Behind a scrubbing machine a curved rubber blade wipes the floor dry. This part backs the blade and joins it to the beam above.

- Blade: 3 mm rubber, standing on the floor and 53 mm tall. In plan its front face follows an arc of 570 mm radius that runs into straight ends; the tips are 780 mm apart and the middle lies 151 mm behind them.
- Beam: an 8 mm aluminium plate, its underside 58 mm above the floor.
- At least 25 mm of the blade must stay free below, so that it can bend.
- A thin steel strap presses the blade on from outside. Blade and strap come off without tools, as blades are changed often.
- Drag on the blade: up to 100 N in all, at the floor.
- Always wet, with detergent. Yearly need: 300.

The rib must follow the blade's curve over its whole length, so it starts as a flat strip about 855 mm long and is rolled to 570 mm on its outer face, with straight ends. It is 5052 aluminium, which withstands the wet and welds to the aluminium beam.

It is 30 mm high and reaches from the beam at 58 mm down to 28 mm, so 28 mm of rubber stays free to bend.

Load does not set the 5 mm thickness. At the weld, 100 N × 58 mm spread over 855 mm of rib gives under 2 MPa.

Six holes of 6.4 mm take pressed-in M5 nuts, so that knurled screws can hold strap and blade by hand. They are 163 mm apart, with the last ones 20 mm from the ends, where the blade would otherwise lift. They are drilled after the laser, for a clean fit of the nuts.

CAD program (FreeCAD, mm):

```python
"""Rear rib."""

import math
import FreeCAD as App
import Part
from FreeCAD import Vector

BEAM_Z = 58
RIB_T = 5
RIB_H = 30
REAR_RIB = [(-153, 390), (-455, 0, 570), (-153, -390)]  # the rib's blade face in plan, from tip to tip
RIB_Z, CLINCH_D = BEAM_Z - RIB_H / 2, 6.4

rib = REAR_RIB
t = RIB_T
z0 = BEAM_Z - RIB_H
z1 = BEAM_Z
hole = CLINCH_D

# The bend is centred on y = 0, and turns by the same angle to each side
tip_x, tip_y = rib[0]
corner_x, _, radius = rib[1]
turn = math.atan2(tip_x - corner_x, tip_y)
centre_x = corner_x + radius / math.cos(turn)
straight = math.hypot(tip_x - corner_x, tip_y) - radius * math.tan(turn)


def outward(angle):
    """The direction out of the blade face, at an angle round the bend from its middle."""
    return Vector(-math.cos(angle), math.sin(angle), 0)


def blade_line(inset):
    """Points along the blade at a depth from its face: tip, bend start, middle, bend end, tip."""
    centre = Vector(centre_x, 0, z0)
    r = radius - inset
    return [
        Vector(tip_x, tip_y, z0) - outward(turn) * inset,
        centre + outward(turn) * r,
        centre + outward(0) * r,
        centre + outward(-turn) * r,
        Vector(tip_x, -tip_y, z0) - outward(-turn) * inset,
    ]


def blade_screws():
    """Places on the blade face, each with its direction outward."""
    length = 2 * (straight + radius * turn)
    places = []
    for k in (-2.5, -1.5, -0.5, 0.5, 1.5, 2.5):
        distance = k * (length / 2 - 20) / 2.5
        angle = max(-turn, min(turn, distance / radius))
        normal = outward(angle)
        tangent = Vector(math.sin(angle), math.cos(angle), 0)
        point = Vector(centre_x, 0, RIB_Z - 2) + normal * radius + tangent * (distance - angle * radius)
        places.append((point, normal))
    return places


near = blade_line(0)
far = blade_line(t)
profile = Part.Wire([
    Part.LineSegment(near[0], near[1]).toShape(),
    Part.Arc(near[1], near[2], near[3]).toShape(),
    Part.LineSegment(near[3], near[4]).toShape(),
    Part.LineSegment(near[4], far[4]).toShape(),
    Part.LineSegment(far[4], far[3]).toShape(),
    Part.Arc(far[3], far[2], far[1]).toShape(),
    Part.LineSegment(far[1], far[0]).toShape(),
    Part.LineSegment(far[0], near[0]).toShape(),
])
bow = Part.Face(profile).extrude(Vector(0, 0, z1 - z0))

for point, normal in blade_screws():
    bow = bow.cut(Part.makeCylinder(hole / 2, t + 2, point + normal, normal * -1))

result = bow
Part.show(result)
```
